Between two links of a coffee-serving robot arm is a turning seam that milk and wiping water must not pass (IP54). Please design its seal.

The inner side is a fixed rim, 110 mm across, standing on a shoulder, which is the datum. Twelve countersunk screws sit round the rim, their heads 9 mm wide and centred 7.3 mm above the shoulder; water must not reach them. Round the rim turns a housing. It starts 0.5 mm above the shoulder, and its bore is 113.6 mm up to 7.3 mm, then 110.5 mm. The two may be 0.1 mm off centre.

The housing swings through up to 350° at 180°/s, greased. For service the seal must come off by hand to free the screws, and go on again. Three a robot, 6,000 a year.

Only 1.8 mm is free between rim and housing, too little for a standard shaft seal with a metal case. A moulded ring of NBR fits, and it bears grease and milk fat.

Its section is an arch, 6.5 mm high. Its wall is 1.1 mm measured radially, which leaves the sloping legs 0.98 mm thick. The bore is 109.4 mm, so it stretches by 0.6 mm onto the rim and holds without glue; for service it rolls off. The lower foot lies flat on the lowest millimetre of the rim. The screw heads start at 7.3 − 4.5 = 2.8 mm, so this foot seals below them.

The crest, 3.7 mm up, is the lip. Once the ring is stretched it stands at a 57.5 mm radius against the housing's 56.8 mm, so it is pressed in by 0.7 mm. That is well over the possible 0.1 mm offset. The hollow behind the crest lets it bend instead of being crushed, which keeps friction low. Rubbing speed is only 0.0568 × 3.14 = 0.18 m/s.

CAD program (build123d, mm):

```python
"""Arm joint seal."""

import math
from types import SimpleNamespace
from build123d import *

PITCH = {2: 0.4, 2.5: 0.45, 3: 0.5, 4: 0.7, 6: 1, 8: 1.25, 10: 1.5, 12: 1, 17: 1, 20: 1.5}  # from M12 up they are fine threads
HEAD = {2: (3.8, 1.5), 2.5: (4.5, 2), 3: (5.5, 2.5), 4: (7, 3), 6: (10, 5), 8: (13, 6)}  # ISO 4762: head, key
CAP_RING_T = 2.5
COVER_T = 2
GASKET_GAP = 1.35
CAP_ANGLES = (45, 135, 225, 315)
JOINT_SEAL_H = 6.5
JOINT_SEAL_T = 1.1
JOINT_GRIP = 0.3
LIP_ROOT, LIP_Z, LIP_PRELOAD = 1, 3.7, 0.4  # the joint seal's lip
SPOT_DEPTH = 0.5
RIM_DOWEL = 3
RIM_SLOT = 5
STATIC_GROOVE = 1.3
RING_H = 3
RING_GAP = 0.5
BOARD_T = 1.6
READER_H = 9.5
TUBE_BEARING_W = 4
STACK_PILOT = 2.5
UNDER_BOARD = 3.5  # room for socket pins of 2 mm and the parts on the board's back


def thread_depth(d, engaged):
    """How deep a blind hole is drilled for a screw that goes in so far."""
    return engaged + 3.5 * PITCH[d]


def joint_size(**sizes):
    """A joint's sizes, with the heights that follow from stacking its parts."""
    s = SimpleNamespace(**sizes)
    s.r, s.gear_r, s.carrier_r = s.d / 2, s.gear_d / 2, s.stator_d / 2 + 3
    s.neck_r, s.plug_r = s.r - 0.2, s.gear_r - s.rim_wall
    s.seal_bore_r = s.plug_r - s.seal_step
    s.rim_dowel_z, s.brim_pilot_r = s.rim_h - RIM_SLOT + RIM_DOWEL / 2 + 0.5, s.race_r + 2
    s.spline_top = s.spline_z + s.spline_h
    s.brim_z = s.spline_top + s.roller_w + 1
    s.spigot_z, s.carrier_z = s.brim_z - 2, s.brim_z + s.brim_t
    s.web_z = s.carrier_z + s.carrier_t
    s.web_top = s.web_z + s.web_t
    s.floor_z, s.land_r = s.web_top + SPOT_DEPTH, s.gear_r + s.gland
    s.spline_screw_z = s.bolt + 0.2 - s.recess
    s.spline_thread_top = s.spline_screw_z + thread_depth(s.bolt, s.spline_screw)
    s.plate_r = s.stator_d / 2 + 1.5
    s.plate_top = s.carrier_z + 3
    s.front_bearing_z = s.plate_top - s.bearing_w
    s.snap_z = s.front_bearing_z - s.snap_ring[0]
    s.nose_z = s.snap_z - 0.8 - s.seal_w
    s.retainer_bolt_r, s.retainer_r = s.bearing_d / 2 + 4.5, s.bearing_d / 2 + 8.5
    s.drive_screw_z, s.drive_screw_bore = s.web_z - s.drive_screw[0] - 0.3, round(HEAD[s.drive_screw[0]][0] + 0.4, 1)
    s.stator_z = s.plate_top + 2.5
    s.stator_top = s.stator_z + s.stator_h
    s.rear_bearing_z = s.stator_top + 1.5
    s.spring_top = s.rear_bearing_z + s.bearing_w + 1
    s.brake_z = s.spring_top + STACK_PILOT
    s.brake_pilot_r = s.bearing_d / 2 - 1.5
    s.reader_z = s.brake_z + s.brake_h
    s.reader_top = s.reader_z + READER_H
    s.motor_ring_z = s.reader_z + RING_GAP
    s.output_ring_z = s.motor_ring_z + RING_H + RING_GAP
    s.roof_z = s.output_ring_z + RING_H + RING_GAP
    s.tube_top = s.roof_z + TUBE_BEARING_W
    s.reader_boss_r = s.tube_bearing_d / 2 + 1.5
    s.board_z = s.reader_top + UNDER_BOARD
    s.board_top = s.board_z + BOARD_T
    s.cable_plate_z = s.board_top + s.upper_post
    s.housing_top = s.length - CAP_RING_T
    s.cover_z = s.housing_top - COVER_T
    s.cam_d, s.ring_seat_d, s.shaft_bore = s.shaft_d - 2, s.shaft_d - 3, s.shaft_d - 6
    s.output_ring_r, s.motor_ring_r, s.reader_r = s.ring_seat_d / 2 + 1, s.ring_seat_d / 2 + 4.5, s.ring_seat_d / 2 + 6.3
    s.cam_seat_r, s.cam_top, s.key_l, s.key_z = s.cam_d / 2 + 0.25, s.spline_top + 3, s.spline_h, s.spline_z + s.spline_h / 2 + 2
    s.gasket_z, s.pilot_seal_z = s.cover_z - GASKET_GAP, STATIC_GROOVE + 0.1 - s.recess
    s.tube_d, s.tube_seat_d = s.shaft_bore - 1, s.shaft_bore - 2
    s.lead_r = s.stator_d / 2 - 1.2 - s.lead_hole / 2
    return s


ARM = joint_size(
    name="Arm", d=116, length=140, neck_z=74, neck_x=66, blend=6, cap_ring_r=47.5, cap_bolt_r=52.5, cap_screw=(3, 12),
    gear=25, gear_d=110, spline_d=85, teeth_d=63.5, brim_bore=80, race_r=44.5,
    spline_z=4, spline_h=10, roller_w=20, brim_t=3, spline_bolt_r=38.5, spline_bolts=16, web_bolt_r=51, web_bolts=(12, 0), web_dowel=195,
    recess=3, rim_h=13.5, rim_wall=3.5, seal_step=0.5, rim_screw_z=7.3, face_screw=(4, 10), hub_z=-9, bolt=4, spline_screw=20, web_screw=25, drive_screw=(3, 12), dowels=(8, 18),
    bore_r=54.6, bore_draft=0.6, cap_boss_r=3.6, cover_boss=5.2, gate_flat=0.3, gate_angle=CAP_ANGLES[0], carrier_t=6, web_t=5.5, gland=1.8, spline_seal=67, brim_seal=90,
    cable_bore=17, journal_d=20, tube_bearing="6704", tube_bearing_d=27,
    shaft_d=30, rotor_seat_d=34, bearing="6806", bearing_d=42, bearing_w=7, seal_w=4, seal_wall=3.5, snap_ring=(1.5, 2.3), waves=5, preload=24,
    stator_d=85, stator_bore=52, stator_h=31, lead_hole=6, brake_d=71, brake_h=15, brake_bolt_r=32, brake_screw=(3, 25),
    post=3, post_af=5.5, post_r=39.5, upper_post=8, board_r=47, board_hole=22, notch=6, notches=(128, 300, 280), eye_r=47.5, grommet=(4.2, 7, 9.5), nano_fits=[((-35.5, -12), 0)],
    motor="48 V 1.9 Nm 14 A rms, peak 4 Nm, back-EMF crest 11.6 mV/rpm", brake="24 V 2 Nm 10 W, closes in 25 ms", gear_torques=(87, 140, 204), rated=120, peak=150,
    grams=dict(spline=170, flexspline=135, cam=190, inner=370, outer=445, stator=600, rotor=225, brake=330, disc=50, reader=30, ring=12),
)


def chamfered(outline):
    """The corners (r, z) of a closed outline; a third number breaks that corner."""
    corners = []
    for before, corner, after in zip([outline[-1], *outline], outline, [*outline[1:], outline[0]]):
        if len(corner) == 2:
            corners.append(corner)
            continue
        for other in (before, after):
            share = corner[2] / math.dist(corner[:2], other[:2])
            corners.append((corner[0] + (other[0] - corner[0]) * share, corner[1] + (other[1] - corner[1]) * share))
    return corners


def turned(outline, mode=Mode.ADD):
    with BuildSketch(Plane.XZ) as section:
        Polygon(*chamfered(outline), align=None)
    revolve(section.sketch, Axis.Z, mode=mode)


def joint_seal_outline(s):
    """As moulded: an arch, stretched onto the rim, whose lower foot seals under the screws. Its greased crest is the lip, which the housing presses in by the preload and that stretch."""
    bore, lip = s.gear_r - JOINT_GRIP, s.land_r + LIP_PRELOAD
    outside = [(bore + JOINT_SEAL_T, 0), (bore + JOINT_SEAL_T, LIP_ROOT), (lip, LIP_Z), (bore + JOINT_SEAL_T, JOINT_SEAL_H)]
    return [*outside, *[(r - JOINT_SEAL_T, z) for r, z in outside[::-1]]]


outline = joint_seal_outline(ARM)

with BuildPart() as piece:
    turned(outline)

result = piece.part
```
